An encoder reads the angle of a motor's steel shaft from a small magnet, 6 mm in diameter and 2.5 mm thick and magnetised across its diameter, which has to be held on the shaft's axis. From the shaft's end face, the encoder's face is 14 mm away and needs a gap of 1.5 mm to the magnet and a field of 30 to 70 mT, and the shaft has a 6 mm hole, 7 mm deep, in its end. A brake disc with a 10 mm bore must be able to slide off over the part; it turns at up to 1750 rpm in a dry housing, and the yearly need is 200.

The steel shaft would draw the magnet's field away from the encoder, so the holder must be non-magnetic and use all the distance there is. 14 mm less the 1.5 mm gap and the 2.5 mm magnet leaves 10 mm between magnet and shaft. I estimate about 50 mT at the chip, to be tested. Brass C360 is non-magnetic and turns cleanly at this size.

A 5.96 mm spigot, 6 mm long, is bonded into the shaft's hole. The hole is 1 mm deeper, so the shoulder, not the spigot's end, sets the height.

The body is 9.5 mm in diameter, which lets the 10 mm brake bore pass without breaking the bond. The magnet is bonded flush into a pocket 6.1 mm wide and 2.5 mm deep.

Spigot and outside are turned in one chucking, and the pocket is cut in the second.

The model, in OpenSCAD:

```openscad
// Magnet holder. Brass: it keeps the encoder's magnet 10 clear of the steel shaft, which would short its field.
// The brake's disc passes over it. The shaft's end face is at z = 28 and the encoder's face at z = 14, so the
// spigot points up.

$fn = 96;

COVER_Z = [5, 30];
SHAFT_END = 28;
ENCODER_Z = [COVER_Z[0] + 3, COVER_Z[0] + 9];
MAGNET = [6, 2.5];
MAGNET_Z = ENCODER_Z[1] + 1.5;  // about 50 mT at the encoder, which reads from 30 to 70
MAGNET_POCKET = MAGNET[0] + 0.1;
HOLDER_SPIGOT = [6, 6];

floor_z = MAGNET_Z + MAGNET[1];
spigot = HOLDER_SPIGOT[0] - 0.04;
tip = SHAFT_END + HOLDER_SPIGOT[1];

module holder() {
    r = 9.5 / 2;
    rotate_extrude()
        polygon([
            [0, floor_z],
            [MAGNET_POCKET / 2, floor_z],
            [MAGNET_POCKET / 2, MAGNET_Z],
            [r - 0.4, MAGNET_Z],
            [r, MAGNET_Z + 0.4],
            [r, SHAFT_END - 0.3],
            [r - 0.3, SHAFT_END],
            [spigot / 2, SHAFT_END],
            [spigot / 2, tip - 0.5],
            [spigot / 2 - 0.5, tip],
            [0, tip]
        ]);
}

holder();
```
